- Purpose: lead warm engine cooling air out through the right side of a drone's body, and keep it out of the cabin.
- Datum: spinner tip and thrust line; x negative to the right, y aft, z up.
- Air arrives through a slot in the firewall, whose rear face is at y 711: x −183 to −199, z −37 to 63.
- It leaves by an opening in the 2 mm body skin: y 711 to 897, up to 111 mm high at the front (z −42 to 69) and 66 to 70 mm at the rear. The engine cowl lies over the skin and covers the front of this opening, back to y 742 to 744; the air leaves behind it. The skin's outside is about 210 mm from the centre plane.
- A structural block sits above, from z 73, between y 711 and 799. A switch with a 15 mm nut is centred at y 926, z 14.
- Pressure about 0.01 bar; rain and sun from outside.
- Needed: 60 a year.

The air should turn outwards gently, so the duct is a ramp. Its floor starts 184 mm from the centre plane, level with the firewall slot's inner edge, and rises to 206 mm at the rear, almost flush with the skin. The front is open to the slot.

Walls 3 mm thick follow the opening's outline and end against the inside of the skin. Their edge is the bonding face, with 0.1 mm for glue, and at the top it just clears the block at z 73. The front edges of floor and walls stand 0.1 mm off the firewall and must be glued to it too, or warm air leaks into the cabin. The floor is 2.5 mm thick; 0.01 bar hardly loads it.

The rim has to match a curved skin while the floor is flat and tilted. Sintering makes both in one piece of PA12, and 60 a year would not repay a mould. The rear corners of the recess have a 20 mm radius. It is painted, as it shows from outside.

The part in build123d (millimetres):

```python
"""Right outlet duct."""

import cmath
import math
from bisect import bisect
from functools import cache
from itertools import accumulate
from build123d import *

GLUE = 0.1
HULL = [  # y, half width, belly, spine, widest line, fullness above and below it
    (192, 44, -44, 44, 0, 2.0, 2.0),
    (196, 84, -60, 80, 0, 2.3, 2.0),
    (212, 134, -80, 116, 0, 2.8, 2.1),
    (246, 184, -101, 149, 0, 3.1, 2.2),
    (310, 212, -126, 173, 0, 3.3, 2.4),
    (410, 218, -141, 185, 0, 3.3, 2.6),
    (600, 212, -165, 191, 0, 3.2, 2.9),
    (800, 212, -188, 205, 0, 3.2, 3.0),
    (1000, 207, -205, 226, 20, 3.5, 3.0),
    (1200, 194, -201, 218, 40, 3.7, 3.1),
    (1400, 174, -175, 188, 40, 3.3, 3.0),
    (1700, 126, -140, 128, 10, 2.6, 2.6),
    (2000, 82, -134, 84, -10, 2.3, 2.3),
    (2250, 50, -143, 62, -20, 2.3, 2.3),
    (2450, 24, -156, 55, -25, 2.4, 2.4),
    (2560, 9, -162, 55, -25, 2.4, 2.4),
    (2700, 7, -166, 55, -25, 2.4, 2.4),
]
MID_SPAN = (700, 1830, 30)
SHELL = 2
DRAFT = 1.5  # of both halves, from the centre seam
RECESS = [(711, -42), (742, -38), (897, -19), (885, 47), (742, 68), (711, 69)]  # y, z of the cooling outlet in each side
RECESS_FLOOR = ((711, 184), (897, 206))  # y, x
FILLER = (852, 15)
FIN_EDGE = [(1800, 110), (1900, 96), (2000, 87), (2090, 88), (2170, 103), (2240, 127), (2315, 168), (2380, 222), (2430, 272), (2462, 315), (2500, 368), (2700, 600)]
FIN_HALF, FIN_NOSE, FIN_TAPER = 17, 60, 130
RAKE, RUDDER_HINGE = 29, (2580, 240)


def tan(angle):
    return math.tan(math.radians(angle))


def ease(t):
    t = min(max(t, 0), 1)
    return t * t * (3 - 2 * t)


def between(table, y):
    """The row of a table at y, on curves that pass through its rows and never overshoot them."""
    k = min(max(bisect([row[0] for row in table], y) - 1, 0), len(table) - 2)
    rate = lambda i: [(b - a) / (table[i + 1][0] - table[i][0]) for a, b in zip(table[i], table[i + 1])]
    slope = lambda i: rate(min(i, len(table) - 2)) if i in (0, len(table) - 1) else [2 * p * q / (p + q) if p * q > 0 else 0 for p, q in zip(rate(i - 1), rate(i))]
    h = table[k + 1][0] - table[k][0]
    t = (y - table[k][0]) / h
    return [(1 + 2 * t) * (1 - t) ** 2 * a + t * (1 - t) ** 2 * h * p + t * t * (3 - 2 * t) * b + t * t * (t - 1) * h * q for a, b, p, q in zip(table[k], table[k + 1], slope(k), slope(k + 1))][1:]


def hinge_y(z):
    return RUDDER_HINGE[0] + (z - RUDDER_HINGE[1]) * tan(RAKE)


@cache
def section_at(y, steps=400):
    """The left half of the fuselage at y, from belly to spine, as points x + z i. Toward the tail the body flows into the fin."""
    half, belly, spine, mid, above, below = between(HULL, y)
    edge = lambda at: between(FIN_EDGE, max(at, FIN_EDGE[0][0]))[0]
    fin, hollow = ease((y - FIN_EDGE[0][0]) / 250), ease((y - FIN_EDGE[0][0]) / 600)
    top = spine + fin * (edge(y) - spine)
    lean = 1 / math.hypot(1, edge(y + 1) - edge(y))
    shoulder = spine + 80 * math.tanh((top - spine) / 80)
    nose = lambda depth: math.sqrt(1 - (1 - min(max(depth / FIN_NOSE, 0), 1)) ** 2)
    points = []
    for k in range(steps + 1):
        z = belly + (top - belly) * ease((1 - math.cos(k * math.pi / steps)) / 2)
        blade = fin * nose((top - z) * lean) * nose((z - belly) / 2) * (FIN_HALF - 10 * ease((y - hinge_y(z) + FIN_TAPER) / (FIN_TAPER + 55)))
        if z > mid:
            swell = max(1 - ((z - mid) / (shoulder - mid)) ** above, 0) ** (1 / above + 2.2 * hollow)
        else:
            swell = max(1 - ((mid - z) / (mid - belly)) ** below, 0) ** (1 / below)
        x = blade + (half - blade) * swell if 0 < k < steps else 0
        points.append(complex(x, z - tan(DRAFT) * x * (2 * z - top - belly) / (top - belly)))
    return points


@cache
def outline(y, count=28):
    """A few points of that section, closer together where it curves."""
    fine = section_at(y)
    steps = [b - a for a, b in zip(fine, fine[1:])]
    last = len(steps) - 1
    turns = [abs(cmath.phase(steps[min(k + 1, last)] / steps[max(k - 1, 0)])) / 2 for k in range(last + 1)]
    run = [0, *accumulate(abs(step) * (0.003 + turn / abs(step)) ** 0.4 for step, turn in zip(steps, turns))]
    spots = [(bisect(run, s := run[-1] * k / count) - 1, s) for k in range(1, count)]
    picked = [(0, 0), *((k, (s - run[k]) / (run[k + 1] - run[k])) for k, s in spots), (last, 1)]
    return [Vector((p := fine[k] + steps[k] * t).real, y, p.imag) for k, t in picked]


@cache
def normals(y):
    row = outline(y)
    wide = [Vector(-row[1].X, y, row[1].Z), *row, Vector(-row[-2].X, y, row[-2].Z)]
    return [(b - a).cross(after - before).normalized() for a, b, before, after in zip(outline(y - 1), outline(y + 1), wide, wide[2:])]


def skin_row(y, out):
    """The section moved outward, square to the skin."""
    return [p + n * out for p, n in zip(outline(y), normals(y))]


def flat_row(y, out, thickness=0):
    """The same in the plane of the section, for a plate of that thickness with square edges."""
    return [p + Vector(n.X, 0, n.Z) * ((out - abs(n.Y) * thickness / 2) / max(n.X**2 + n.Z**2, 0.1)) for p, n in zip(outline(y), normals(y))]


def stations(first, last, count):
    """Where the sections of a loft lie: at even steps along the outline, or it would bulge."""
    ys = [first + (last - first) * (k / 600) ** 2 for k in range(601)]
    size = [(y, between(HULL, y)[0] * 1.5, between(FIN_EDGE, max(y, 2000))[0] * 1.2) for y in ys]
    run = [0, *accumulate(math.dist(a, b) for a, b in zip(size, size[1:]))]
    spots = [(min(bisect(run, s := run[-1] * k / count) - 1, 599), s) for k in range(count + 1)]
    return [round(ys[k] + (ys[k + 1] - ys[k]) * (s - run[k]) / (run[k + 1] - run[k]), 2) for k, s in spots]


def arch(points, side=1):
    ways = [Vector(way * side, 0, tan(DRAFT)).normalized() * (b - a).length for way, (a, b) in ((1, points[:2]), (-1, points[-2:]))]
    return Edge.make_spline([Vector(p.X * side, p.Y, p.Z) for p in points], ways, parameters=list(range(len(points))), scale=False)


def hull_rows(span, out):
    ys = stations(*span)
    return [flat_row(y, out) if y in (ys[0], ys[-1]) else skin_row(y, out) for y in ys]


@cache
def hull(span, out):
    """The whole body inside a surface that lies so far outside the fuselage's."""
    return Solid.make_loft([Wire([arch(row), arch(row, -1)]) for row in hull_rows(span, out)])


def facing(origin, z_dir, x_dir):
    return Plane(origin, x_dir, z_dir).location


def recess_floor(y, z):
    (y0, x0), (y1, x1) = RECESS_FLOOR
    return facing((x0 + (x1 - x0) * (y - y0) / (y1 - y0), y, z), (y1 - y0, x0 - x1, 0), (x1 - x0, y1 - y0, 0))


FILLER_PLACE = recess_floor(*FILLER)


def prism(sketch, plane, start, end):
    with BuildPart() as part:
        with BuildSketch(plane.offset(start)):
            add(sketch)
        extrude(amount=end - start, dir=plane.z_dir)
    return part.part


def recess_outline(grow=0):
    with BuildSketch() as sketch:
        Polygon(*RECESS, align=None)
        fillet(sketch.vertices().sort_by(Axis.X)[-2:], 20)
        fillet(sketch.vertices().sort_by(Axis.X)[:2], 4.5)
        if grow:
            offset(amount=grow)
    return sketch.sketch


def block(x0, x1, y0, y1, z0, z1):
    return Solid.make_box(x1 - x0, y1 - y0, z1 - z0, Plane((x0, y0, z0)))


def outlet_duct(filler):
    """The floor and walls of the recess through which cooling air leaves the cowl."""
    floor = Plane(FILLER_PLACE)
    with BuildPart() as scoop:
        add(prism(recess_outline(), Plane.YZ, 150, 250))
        add(block(150, 250, 690, RECESS[0][0] + 6, RECESS[0][1] + 1, RECESS[-1][1] - 1))
        split(bisect_by=floor)
    with BuildPart() as duct:
        add(hull(MID_SPAN, -SHELL - GLUE) & prism(recess_outline(3), Plane.YZ, 150, 250))
        split(bisect_by=floor.offset(-2.5))
        split(bisect_by=Plane.XZ.offset(-RECESS[0][0] - GLUE), keep=Keep.BOTTOM)
        add(scoop.part, mode=Mode.SUBTRACT)
        if filler:
            with Locations(FILLER_PLACE):
                Hole(10.2, 10)
    return duct.part


piece = outlet_duct(False)
about = Plane.YZ

with BuildPart() as part:
    add(piece)
    mirror(about=about, mode=Mode.REPLACE)

result = part.part
```
